A small lift lowers a probe onto boiler tubes. This part turns a pinion's rotation into the lift's straight travel.

- Pinion: stainless steel, module 1, 18 teeth, 20 degrees, teeth 6 mm wide. Its axis stays fixed, and the pitch line lies 9 mm from it.
- The part rides on a sliding plate whose face lies 1 mm beside the pinion's teeth. The plate has two counterbored M3 holes, 14.6 mm from the pinion's axis and, in the top position, 3 and 35 mm above it. 3 mm of plate remains under the heads.
- Stroke: 40 mm down from the top position.
- Room: up to 28 mm from the pinion's axis, 44 mm above it in the top position, 43.8 mm below it at the bottom of the stroke, where a cover's floor lies, and 10 mm deep from the plate's face.
- Force along the teeth: 100 N at most.
- Splash water; greased only at assembly.
- 100 a year.

The teeth slide on stainless steel with little grease and some water. Brass C360 doesn't gall there or rust, and it cuts cleanly, so I mill a bar, and then its tooth gaps with a form cutter.

The bar is 47 long: the 40 mm stroke plus 3.5 past the pinion's axis at each end, since tooth contact reaches about 2.7 either way. At the bottom of the stroke that leaves 0.3 above the cover's floor. It is 8 thick, which covers the pinion's 6 mm teeth with 1 to spare on both sides.

A tooth is 2.3 thick at its root. With 100 N at the tip, 2.25 up, over 6 mm of width, it sees about 41 MPa. The gaps are 0.15 wider than standard, for backlash.

Behind the roots 8.75 mm of solid bar remains. The two M3 threads run through the middle of it, with 2.9 mm of brass on either side. A 10 mm screw engages 7 mm of thread.

The model, in FreeCAD:

```python
"""Rack."""

import math
import FreeCAD as App
import Part
from FreeCAD import Vector

REAR = Vector(0, 1, 0)
BACKLASH = 0.15
PINION_X = 28
PINION_Z = 65
PINION_TEETH = 18
RACK_X, RACK_Z, RACK_T, RACK_SCREWS = 9, (61.5, 108.5), 8, (68, 100)


def block(x, y, z):
    return Part.makeBox(x[1] - x[0], y[1] - y[0], z[1] - z[0], Vector(x[0], y[0], z[0]))


def outline(points):
    """A face through (x, z) corners."""
    corners = [Vector(x, 0, z) for x, z in points]
    return Part.Face(Part.makePolygon(corners + corners[:1]))


RACK_PITCH_X = PINION_X - PINION_TEETH / 2
RACK_HOLE_X = (RACK_X + RACK_PITCH_X - 1.25) / 2
RACK_GAPS = [PINION_Z + k * math.pi for k in range(-1, 15)]


def make_rack():
    """Module 1; x = 0 is the pitch line. The pinion's axis lies at x = 9 and, in the top position, z = 65; the plate's face is y = 8.
    The constants' x counts from the lift's middle instead."""
    slope = math.tan(math.radians(20))
    half = lambda x: math.pi / 4 + BACKLASH / 2 + x * slope
    rack = block((RACK_X - RACK_PITCH_X, 1), (0, RACK_T), RACK_Z)
    gaps = [outline([(-1.25, z - half(-1.25)), (1.1, z - half(1.1)), (1.1, z + half(1.1)), (-1.25, z + half(-1.25))]).extrude(REAR * RACK_T) for z in RACK_GAPS]
    holes = [Part.makeCylinder(3 / 2, RACK_T, Vector(RACK_HOLE_X - RACK_PITCH_X, 0, z), REAR) for z in RACK_SCREWS]
    return rack.cut(gaps + holes).removeSplitter()


result = make_rack()
Part.show(result)
```
